This panel closes one side wall of a one-person air shower and carries six jet nozzles. We need 800 a year. Positions are in mm from its middle, across then up, seen from behind.

- Opening: 860 x 1120, with a 32 wide ledge all round, 4 behind the chamber face. M4 standoffs rise 2.8 from the ledge: at ±410 across, every 180 from -540 to 540 up; and at 0 and ±205 across, ±540 up. Welding may leave them 2.5 out sideways.
- A 20 wide gasket runs along the standoffs.
- Nozzles: ±170 across; -340, 30 and 400 up. Each needs an 86 port and three M4 screws on 118.
- M18 sensor at (0, -440); 22 mm stop button at (-340, 260).
- Two ribs cross the back at ±180 up.
- Ledge slots at (±310, 540) let it hang while unscrewed. It is pulled off by hand.

Air at 375 Pa pushes it into the chamber. It is wiped with 70% isopropanol.

The panel has to seal against 375 Pa, hold six nozzles and come off into the chamber. I make it from 1.0 mm 304 sheet, laser cut and folded, and leave it bare because it is wiped with isopropanol.

At 858 x 1118 mm it has 1 mm of gap all round. Each edge is folded back into an open hem 4 mm thick. The hem stiffens the edge, hides the cut and bears on the ledge, so the face comes flush with the chamber.

The air pushes with 375 × 0.80 × 1.06 = 318 N, only 16 N on each of the twenty screws. Their close spacing serves the gasket. The screw slots are 9 x 5.5 mm and lie level, so an M4 screw can move (9 - 4)/2 = 2.5 mm sideways to find its standoff.

Two 5 mm holes at the top take studs that hang in the ledge's slots. Two more at mid-height, 710 mm apart, take pull knobs.

CAD program (CadQuery, mm):

```python
"""Nozzle panel."""

import math
import cadquery as cq

ROOM_D = 860
T_SKIN = 1
Y_ROOM = ROOM_D / 2
CLEAR = {3: 3.4, 4: 4.5, 5: 5.5, 6: 6.6, 8: 9}
STUD = 5  # the largest flush stud that clinches in a sheet of 1
PANEL_HOLE = 22.3  # IEC 60947-5-1 lamps and buttons
HEM, HEM_LEG = 4, 6  # a cover's thickness over its hems
SEAMS = (560, 1680)  # the opening's lower and upper edges; like the heights of nozzles, sensor and button, from the building's floor
COVER_GAP, SCREW_INSET, SCREW_ROW = 1, 20, (-205, 0, 205)
COVER_W, Y_SCREWS = ROOM_D - 2 * COVER_GAP, Y_ROOM - SCREW_INSET
COVER_Z = (SEAMS[0] + SEAMS[1]) / 2
COVER_H = SEAMS[1] - SEAMS[0] - 2 * COVER_GAP
SIDE_SCREWS = 7
HANGER_PITCH = 620
KNOB_PITCH = 710
COVER_SLOT = (9, 5.5)  # level: an M4 screw has 2.5 of play to each side, and 0.75 up and down
Z_SENSOR, SENSOR_D = 680, 18
Y_INNER_STOP, Z_INNER_STOP = -340, 1380  # in the corner by the entry, clear of a user who turns; ISO 13850: 600 to 1700 above the tread
NOZZLE_Y, NOZZLE_Z = (-170, 170), (780, 1150, 1520)
NOZZLE_PORT = 86
RING_PCD = 118


def pair(pitch, at=(0, 0)):
    return [(at[0] + i * pitch / 2, at[1]) for i in (-1, 1)]


def bolt_circle(d, count, start=0):
    return [(d / 2 * math.cos(a), d / 2 * math.sin(a)) for a in (math.radians(start + 360 * k / count) for k in range(count))]


def hemmed_sheet(plane, across, along):
    """Face on z = 0, an open hem behind each of two opposite edges."""
    r = HEM / 2
    x = across / 2 - r  # where the bends begin
    return (
        cq.Workplane(plane)
        .moveTo(HEM_LEG - x, HEM)
        .lineTo(-x, HEM)
        .threePointArc((-x - r, r), (-x, 0))
        .lineTo(x, 0)
        .threePointArc((x + r, r), (x, HEM))
        .lineTo(x - HEM_LEG, HEM)
        .lineTo(x - HEM_LEG, HEM - T_SKIN)
        .lineTo(x, HEM - T_SKIN)
        .threePointArc((x + r - T_SKIN, r), (x, T_SKIN))
        .lineTo(-x, T_SKIN)
        .threePointArc((-x - r + T_SKIN, r), (-x, HEM - T_SKIN))
        .lineTo(HEM_LEG - x, HEM - T_SKIN)
        .close()
        .extrude(along / 2, both=True)
    )


top = COVER_H / 2 + COVER_GAP - SCREW_INSET
cover_screws = [(y, top * (2 * k / (SIDE_SCREWS - 1) - 1)) for y in (-Y_SCREWS, Y_SCREWS) for k in range(SIDE_SCREWS)]
cover_screws += [(y, z) for z in (-top, top) for y in SCREW_ROW]
cover_hangers = pair(HANGER_PITCH, (0, top))

RING_SCREWS = bolt_circle(RING_PCD, 3, 90)
ports = [(y, z - COVER_Z) for z in NOZZLE_Z for y in NOZZLE_Y]

sheet = hemmed_sheet("XZ", COVER_W, COVER_H - HEM).union(
    hemmed_sheet("YZ", COVER_H, COVER_W - HEM - 2 * HEM_LEG - 1)
)

openings = (
    cq.Workplane("XY")
    .pushPoints(cover_screws)
    .slot2D(*COVER_SLOT)
    .pushPoints(cover_hangers + pair(KNOB_PITCH))
    .circle(STUD / 2)
    .pushPoints(ports)
    .circle(NOZZLE_PORT / 2)
    .pushPoints([(y + u, z + v) for y, z in ports for u, v in RING_SCREWS])
    .circle(CLEAR[4] / 2)
    .pushPoints([(0, Z_SENSOR - COVER_Z)])
    .circle((SENSOR_D + 0.3) / 2)
    .pushPoints([(Y_INNER_STOP, Z_INNER_STOP - COVER_Z)])
    .circle(PANEL_HOLE / 2)
    .extrude(5, both=True)
)

result = sheet.cut(openings)
```
